- The front half of a rotating cable drum; the cable leaves through it along the axis.
- Datum: its front face, on the axis. Distances run rearward.
- A bearing flange bolts to the front face: 88 mm across, with a 59.7 mm spigot, held by three 3.9 x 13 mm tapping screws on a 37 mm radius at 120 degrees. The flange is 2.5 mm thick under their heads.
- The rear half joins at 37 mm, 161 mm across, permanently and watertight. Its lip is 158.5 mm across and 3 mm long.
- Fixed parts surround it. Ribs leave 58 mm of radius 2 mm ahead of the datum, widening evenly to 81 mm at 15 mm behind it. Screw seats leave 81 mm as far as 20.5 mm behind it, and bosses leave 83 mm from there on.
- It shares the weight of 1.1 kg of wet steel cable, turning at up to 560 rpm. The drive torque enters at the other half.
- 60,000 a year.

With no drive torque to carry, this half is a plain shell that has to stay round, shed water and weld to its partner. I mould it in HDPE with a 2.5 mm wall.

The shape follows the room: a flat front of about 89 mm for the flange, then a slope out to 161 mm with 10 mm corner radii. These keep the melt flowing evenly.

The mouth is 60 mm, so the flange's spigot centres itself with 0.15 mm all round. Behind the face, three bosses of 8.4 mm take the screws. Each screw reaches 10.5 mm past the flange, and the 3.2 mm pilot holes are 11.5 mm deep, so the tips never bottom.

Bare bosses would catch the cable: they stand 11 mm into the drum, and the cable's free run between wall and mouth sweeps round past them as it uncoils. So a collar 1.5 mm thick and 68 mm across joins them round the mouth, with a rounded rim 1 mm past their ends for the cable to slide on.

At the seam a recess 3 mm deep fits over the other half's lip. It leaves 1.25 mm of wall outside, and the overlap centres the halves for welding. The hollow draws off one core.

The part in FreeCAD (millimetres):

```python
"""Drum front. X runs rearward along the axis; the front face, the brief's datum, lies at x = -27."""

from math import cos, radians, sin, tan
import FreeCAD as App
import Part
from FreeCAD import Vector

WALL = 2.5
FINE = 0.5
PILOT = 3.2
BOSS = 8.4
DRUM_SEAM = 10
DRUM_R = 80.5
DRUM_FACE = -27
MOUTH_R = 30
DRUM_FRONT = [(DRUM_FACE, 46, 4), (-19, 57, 10), (-9, DRUM_R - 0.4, 10)]
FLANGE_SCREWS = [(37 * cos(radians(a)), 37 * sin(radians(a))) for a in (90, 210, 330)]
AXIS = Vector(1, 0, 0)


def tapered(x, radius, length, taper, y=0, z=0):
    """A round peg along X from x, narrowing by taper degrees a side."""
    return Part.makeCone(radius, radius - length * tan(radians(taper)), length, Vector(x, y, z), AXIS)


def outline(bottom):
    """Half the drum's section, closed along y = bottom, with its corners rounded."""
    end = DRUM_SEAM + 8
    points = [Vector(DRUM_FACE, bottom, 0)]
    points += [Vector(x, r, 0) for x, r, corner in DRUM_FRONT]
    points += [Vector(end, DRUM_R + 0.17, 0), Vector(end, bottom, 0)]
    edges = []
    last = points[0]
    for i, (x, r, corner) in enumerate(DRUM_FRONT, 1):
        at = points[i]
        back = (points[i - 1] - at).normalize()
        ahead = (points[i + 1] - at).normalize()
        half = back.getAngle(ahead) / 2
        start = at + back * (corner / tan(half))
        stop = at + ahead * (corner / tan(half))
        middle = at + (back + ahead).normalize() * (corner / sin(half) - corner)
        edges.append(Part.LineSegment(last, start).toShape())
        edges.append(Part.Arc(start, middle, stop).toShape())
        last = stop
    edges += Part.makePolygon([last, points[-2], points[-1], points[0]]).Edges
    return Part.Face(Part.Wire(edges))


def turned(face):
    """A solid of revolution about X."""
    return face.revolve(Vector(0, 0, 0), AXIS, 360)


# The room's section starts a wall below the axis, so that its offset ends on the axis
room = turned(outline(-WALL).makeOffset2D(-WALL).Faces[0])
beyond_seam = Part.makeBox(20, 180, 180, Vector(DRUM_SEAM, -90, -90))
seam_recess = Part.makeCone(DRUM_R - 1.295, DRUM_R - 1.25, 3, Vector(DRUM_SEAM - 3, 0, 0), AXIS)
mouth = tapered(DRUM_FACE, MOUTH_R, WALL, 1)
bosses = [tapered(DRUM_FACE + 1, BOSS / 2, 12.5, 1, y, z) for y, z in FLANGE_SCREWS]
rim = DRUM_FACE + 14.5  # 1 past the bosses' ends, so that the cable slides over them
inner = Vector(rim - 0.65, 32.6, 0)
outer = Vector(rim - 0.65, 33.9, 0)
collar_edges = [Part.Arc(inner, Vector(rim, 33.25, 0), outer).toShape()]
collar_edges += Part.makePolygon([
    outer,
    Vector(DRUM_FACE + 1, 34, 0),
    Vector(DRUM_FACE + 1, 32.5, 0),
    inner,
]).Edges
collar = turned(Part.Face(Part.Wire(collar_edges)))
pilots = [tapered(DRUM_FACE, PILOT / 2, 11.5, FINE, y, z) for y, z in FLANGE_SCREWS]

result = turned(outline(0))
for tool in (room, beyond_seam, seam_recess, mouth):
    result = result.cut(tool)
result = result.multiFuse(bosses + [collar]).removeSplitter()
for pilot in pilots:
    result = result.cut(pilot)
result = result.removeSplitter()
Part.show(result)
```
